- The inlet of a chip conveyor rises against the chip outlet of a machine tool. This piece is one short side of the rectangular frame that meets the outlet's seal.
- Frame: 840 x 362 mm overall; this side is 362 mm long. Its underside is level with the trough's rim.
- The seal needs a continuous groove 14 mm wide and 14 mm deep, open upward, on all four sides.
- The long sides, 20 mm wide, lie across the trough walls and carry this piece at both ends. The walls' outer faces are 390 mm from the middle, so it hangs outside them.
- A 3 mm baffle, 322 mm wide, starts on its inner face 11 mm above the rim and slopes 30 degrees down into the trough.
- Room: 450 mm from the middle to the tunnel's side, 30 mm above the rim.
- Load: the seal's squeeze and chips striking the baffle. Wet with coolant emulsion.
- 120 a year.

A groove that runs unbroken round a rectangle calls for a channel section with mitred corners. I mill it from S235 square bar, 20 x 20 mm: faced down to 17 mm high, then grooved 14 x 14 mm, which leaves 3 mm in the walls and the floor. Square tube of 20 x 20 x 3 mm with one wall sawn off won't do: its corners are rounded by about 3 mm inside, so at 17 mm high the groove's mouth would be only about 8 mm wide. The piece is painted afterwards.

Both ends are cut at 45 degrees. The outer side is 362 mm long and the inner side 322 mm, which is also the baffle's width, so the baffle fits between the long sides. The groove passes straight through each mitre into the next channel.

The piece lies 400 to 420 mm from the middle, 10 mm clear of the trough wall. It therefore rests on the long sides alone, and the baffle bridges the gap and leads chips inward. The height of 17 mm stays well inside the 30 mm allowed under the tunnel's roof.

CAD program (build123d, mm):

```python
"""Frame side channel. It lies along x, its outer side toward +y: y = 0 is 410 from the trough's middle, and z = 0 is the rim."""

from build123d import *

FRAME_L = 362
FRAME_WEB, FRAME_LEG, FRAME_T = 20, 17, 3


def outline(*corners):
    """A polygon; a third number rounds that corner."""
    with BuildSketch() as sketch:
        Polygon(*[c[:2] for c in corners], align=None)
        for x, y, radius in (c for c in corners if len(c) == 3):
            fillet(sketch.vertices().sort_by_distance((x, y, 0))[0], radius)
    return sketch.sketch


def block(xs, ys, zs, radius=0, mode=Mode.ADD):
    """A block between limits, its upright edges rounded."""
    corners = [(xs[i], ys[k], radius)[:3 if radius else 2] for i, k in ((0, 0), (1, 0), (1, 1), (0, 1))]
    extrude(Plane.XY.offset(zs[0]) * outline(*corners), zs[1] - zs[0], dir=(0, 0, 1), mode=mode)


length = FRAME_L

inner, half = length / 2 - FRAME_WEB, FRAME_WEB / 2
with BuildPart() as channel:
    extrude(outline((-inner, -half), (inner, -half), (length / 2, half), (-length / 2, half)), FRAME_LEG)
    block((-length / 2, length / 2), (FRAME_T - half, half - FRAME_T), (FRAME_T, FRAME_LEG), mode=Mode.SUBTRACT)

result = channel.part
```
